This open-topped box holds the switchgear of a 5 kW kitchen machine, in a dry compartment beside a wet one. A separate lid closes it, with its M4 screws on 219 x 300 mm. Datum: centre of its underside, x right, y back.

- It rests on two supports, with M5 threads at x ±85, y ±170.
- A row of rail-mounted devices lies on y 90, from x -93 to 79. They are 85 mm long, and up to 66 mm high above a 7.5 mm rail, which has holes for M4 at x ±93.
- A power supply, 97 x 159 x 30 mm, is centred at (-52, -80). Its M3 threads are on 77 x 117 mm.
- A speed controller, 60 x 55 mm, is centred at (55, -70). Its holes are on 54 x 49 mm.
- The main breaker sits outside the front wall at x -78, on a short rail with holes for M4, 52 mm apart.
- Cables pass in 30 mm grommets: front x -22, 25, 70; left y -35, 12; rear x 38. These and the breaker are 45 mm up.
- It must be earthed.
- 400 a year.

The box carries light units, spreads some of their heat and has to be earthed. Aluminium 5052-H32, 1 mm thick, does all three and folds without cracking. One laser-cut blank gives the floor and four walls.

The inside is laid out for wires. At 380 mm long there are 48 mm between power supply and rail devices, and 56 mm behind the devices for the stiff mains wires to turn. The width is 235 mm. The tallest device ends 74.5 mm up, so 90 mm walls leave about 14 mm under the lips.

The two long walls fold inward at the top in 15 mm lips. These stiffen the open edge and hold four clinch nuts for the lid. Rail, controller and breaker also get pressed-in threads, since 1 mm sheet is too thin to tap. An earth stud has its own hole in a rear corner.

CAD program (OpenSCAD, mm):

```openscad
// Electrical box.

$fn = 96;
eps = 0.01;

PANEL_T = 1;
UNIT_SCREWS = [170, 340];
BOX = [235, 380, 90];
BOX_LIP = 15;
LID_SCREWS = [219, 300];
// grommets in its rear, front and left wall
BOX_IN = 38;
BOX_OUTS = [-22, 25, 70];
BOX_SIDES = [-35, 12];
BOX_CABLE_Z = 45;
BREAKER_X = -78;
BREAKER_SCREWS = 52;
DIN_Y = 90;
DIN_SCREWS = 186;
SUPPLY_AT = [-52, -80];
SUPPLY_HOLES = [77, 117];
DRIVER_AT = [55, -70];
DRIVER_HOLES = [54, 49];
BOX_EARTH = [92, 140];
CLINCH_3 = 4.2;
CLINCH_4 = 5.4;
GROMMET_HOLE = 30;

// The corners of a rectangle about a point, anticlockwise.
function four(size, at = [0, 0]) =
    [for (s = [[-1, -1], [1, -1], [1, 1], [-1, 1]])
        [at.x + s.x * size.x / 2, at.y + s.y * size.y / 2]];

SUPPLY_SCREWS = four(SUPPLY_HOLES, SUPPLY_AT);
DRIVER_SCREWS = four(DRIVER_HOLES, DRIVER_AT);
DIN_HOLES = [for (s = [-1, 1]) [s * DIN_SCREWS / 2, DIN_Y]];
BREAKER_HOLES = [for (s = [-1, 1]) [BREAKER_X + s * BREAKER_SCREWS / 2, BOX_CABLE_Z]];

w = BOX.x;
l = BOX.y;
h = BOX.z;

// Section of a sheet folded into a closed ring that stands on y = 0; inside radii are t.
module folded(width, height, t) {
    module core()
        translate([2 * t - width / 2, 2 * t])
            square([width - 4 * t, height - 4 * t]);

    difference() {
        offset(r = 2 * t) core();
        offset(r = t) core();
    }
}

// Round holes of diameter d through the sheet at z = 0.
module punch(d, places)
    for (p = places)
        translate([p.x, p.y, -PANEL_T - eps])
            cylinder(d = d, h = 2 * (PANEL_T + eps));

// Floor, side walls and lips.
module sides()
    rotate([90, 0, 0])
        linear_extrude(height = l - 4 * PANEL_T, center = true)
            difference() {
                folded(w, h, PANEL_T);
                translate([BOX_LIP - w / 2, h - 2 * PANEL_T])
                    square([w - 2 * BOX_LIP, 3 * PANEL_T]);
            }

// Floor, front and rear wall.
module ends()
    rotate([90, 0, 90])
        linear_extrude(height = w - 4 * PANEL_T, center = true)
            difference() {
                folded(l, 2 * h, PANEL_T);
                translate([-l / 2 - 1, h])
                    square([l + 2, h + 1]);
            }

difference() {
    union() {
        sides();
        ends();
    }

    // floor
    punch(5.5, four(UNIT_SCREWS));
    punch(3.4, SUPPLY_SCREWS);
    punch(CLINCH_3, DRIVER_SCREWS);
    punch(CLINCH_4, DIN_HOLES);
    punch(5, [BOX_EARTH]);

    // lips
    translate([0, 0, h])
        punch(CLINCH_4, four(LID_SCREWS));

    // front wall
    translate([0, -l / 2, 0])
        rotate([90, 0, 0]) {
            punch(GROMMET_HOLE, [for (x = BOX_OUTS) [x, BOX_CABLE_Z]]);
            punch(CLINCH_4, BREAKER_HOLES);
        }

    // left wall
    translate([-w / 2, 0, 0])
        rotate([90, 0, 90])
            punch(GROMMET_HOLE, [for (y = BOX_SIDES) [y, BOX_CABLE_Z]]);

    // rear wall
    translate([0, l / 2, 0])
        rotate([90, 0, 0])
            punch(GROMMET_HOLE, [[BOX_IN, BOX_CABLE_Z]]);
}
```
